- Weather cover over the valves on one side of a slewing turret; 12 a year.
- Datum: the slew axis; x to the left, y aft, heights from the underside of the turret's base plate.
- The base is 25 mm thick. Its edges are at x = 652, at y = 887, and in front along a line from (386, 69) to (651, 123).
- M8 threads in those edges, 12.5 mm up: two in front, 50 and 210 mm from the inner corner; two behind, at x = 320 and 580.
- A separate sheet closes the left side. The boom moves inside x = 245.
- The top is level, 750 mm up. It carries a lamp and camera at x = 457, with a cable hole at y = 660 for a 46 mm grommet, and an M16 aerial at (555, 850).
- The camera's lens, at y = 524 and 1,040 mm up, must see 45 degrees downward ahead.

The camera shapes this cover. A flat top carried forward to y = 66 would block its view beyond atan(290/458) = 32 degrees down. So the top ends at y = 480, and the front slopes from there to a crease 174 mm up at its inner corner. The view past that corner reaches about 62 degrees.

The hood is one blank of 3 mm DC01, about 2.0 m long, laser cut and bent three times: rear to top, top to slope, slope to the upright front. One blank leaves no seam on top for rain to find. Bends of 6 mm inner radius suit an ordinary press brake.

Front and rear reach down over the base's edge, where four 9 mm holes take M8 screws. The 46 mm and 16.5 mm holes take the grommet and the aerial. The side toward the boom stays open for hoses.

The model, in CadQuery:

```python
"""Hood. x and y are from the slew axis; the underside of the turret's base plate is at z = 1000."""

import math
import cadquery as cq

CLEAR = {4: 4.5, 5: 5.5, 6: 6.6, 8: 9, 10: 11, 12: 13.5, 16: 17.5, 20: 22}  # ISO 273 medium
RING_Z = 880
RING_HIGH = 52
RING_STEP = 8
SKIN = 3  # hoods and cabinets
GROMMET_HOLE = 46
SPACER_T = 60
BASE_T = 25
TURRET_LEFT = 652
TURRET_REAR = 887
HOOD_IN, HOOD_FRONT, HOOD_TOP, HOOD_SLOPE, HOOD_CREASE = 245, 480, 1750, 1.39, ((387, 66), (652, 120))
LAMP_X = (457, -408)
PEDESTAL_Y = 660
AERIAL_AT = (555, 850)


def bend_radius(thickness):
    return thickness * (1.5 if thickness < 3 else 2 if thickness < 6 else 2.5 if thickness < 12 else 3)


def setback(near, far):
    """Distance from a fold's sharp edge to where the flat sheet begins."""
    return (bend_radius(SKIN) + SKIN) * math.tan(near.getAngle(far) / 2)


def trimmed(fold, opposite, distance):
    """Ends of the line at a distance from the fold, on the sides that run to the opposite edge."""
    along = (fold[1] - fold[0]).normalized()
    sides = [(a, b - a) for a, b in zip(fold, opposite)]
    return [a + side * (distance / side.cross(along).Length) for a, side in sides]


def panel(edge, opposite, inside):
    """Flat sheet between two edges of the outer skin."""
    outline = cq.Wire.makePolygon([*edge, *reversed(opposite)], close=True)
    return cq.Solid.extrudeLinear(outline, [], inside * SKIN)


def bend(start, end, near, far):
    """Bend from the near panel to the far one; start is on the near panel's edge, end on the far one's."""
    axis = near.cross(far).normalized()
    stop = start + axis * (end - start).dot(axis)
    section = cq.Wire.makePolygon([start, stop, stop + near * SKIN, start + near * SKIN], close=True)
    centre = start + near * (bend_radius(SKIN) + SKIN)
    return cq.Solid.revolve(section, [], math.degrees(near.getAngle(far)), centre, centre + axis)


SPACER_Z = RING_Z + RING_HIGH + RING_STEP
BASE_Z = SPACER_Z + SPACER_T
HOOD_SCREW_Z = BASE_Z + BASE_T / 2
CREASE = [cq.Vector(x, y, HOOD_TOP - (HOOD_FRONT - y) * HOOD_SLOPE) for x, y in HOOD_CREASE]

# Edges of the outer skin, each from the inner end to the left one
rear, brow = ([cq.Vector(x, y, HOOD_TOP) for x in (HOOD_IN, TURRET_LEFT)] for y in (TURRET_REAR + SKIN, HOOD_FRONT))
rear_foot, chin_foot = ([cq.Vector(p.x, p.y, BASE_Z) for p in edge] for edge in (rear, CREASE))

# Directions from the outer skin into the metal
chin_along = chin_foot[1] - chin_foot[0]
top_in = cq.Vector(0, 0, -1)
rear_in = cq.Vector(0, -1, 0)
slope_in = cq.Vector(0, HOOD_SLOPE, -1).normalized()
chin_in = cq.Vector(-chin_along.y, chin_along.x, 0).normalized()

rear_set, brow_set, crease_set = setback(top_in, rear_in), setback(top_in, slope_in), setback(slope_in, chin_in)
top_rear, top_front = trimmed(rear, brow, rear_set), trimmed(brow, rear, brow_set)
rear_top = trimmed(rear, rear_foot, rear_set)
slope_top, slope_low = trimmed(brow, CREASE, brow_set), trimmed(CREASE, brow, crease_set)
chin_top = trimmed(CREASE, chin_foot, crease_set)

hood = (
    cq.Workplane(obj=panel(top_rear, top_front, top_in))
    .union(cq.Workplane(obj=bend(top_rear[0], rear_top[1], top_in, rear_in)))
    .union(cq.Workplane(obj=panel(rear_top, rear_foot, rear_in)))
    .union(cq.Workplane(obj=bend(top_front[1], slope_top[0], top_in, slope_in)))
    .union(cq.Workplane(obj=panel(slope_top, slope_low, slope_in)))
    .union(cq.Workplane(obj=bend(slope_low[0], chin_top[1], slope_in, chin_in)))
    .union(cq.Workplane(obj=panel(chin_top, chin_foot, chin_in)))
)

chin_screws = (
    cq.Workplane(cq.Plane(origin=(*HOOD_CREASE[0], HOOD_SCREW_Z), xDir=chin_along, normal=chin_in))
    .pushPoints([(50, 0), (210, 0)])
    .circle(CLEAR[8] / 2)
    .extrude(10, both=True)
)
rear_screws = (
    cq.Workplane("XZ", origin=(0, TURRET_REAR + SKIN, 0))
    .pushPoints([(580, HOOD_SCREW_Z), (320, HOOD_SCREW_Z)])
    .circle(CLEAR[8] / 2)
    .extrude(10, both=True)
)
top = cq.Workplane("XY", origin=(0, 0, HOOD_TOP))
grommet = top.center(LAMP_X[0], PEDESTAL_Y).circle(GROMMET_HOLE / 2).extrude(10, both=True)
aerial = top.center(*AERIAL_AT).circle(16.5 / 2).extrude(10, both=True)

result = hood.cut(chin_screws).cut(rear_screws).cut(grommet).cut(aerial)
```
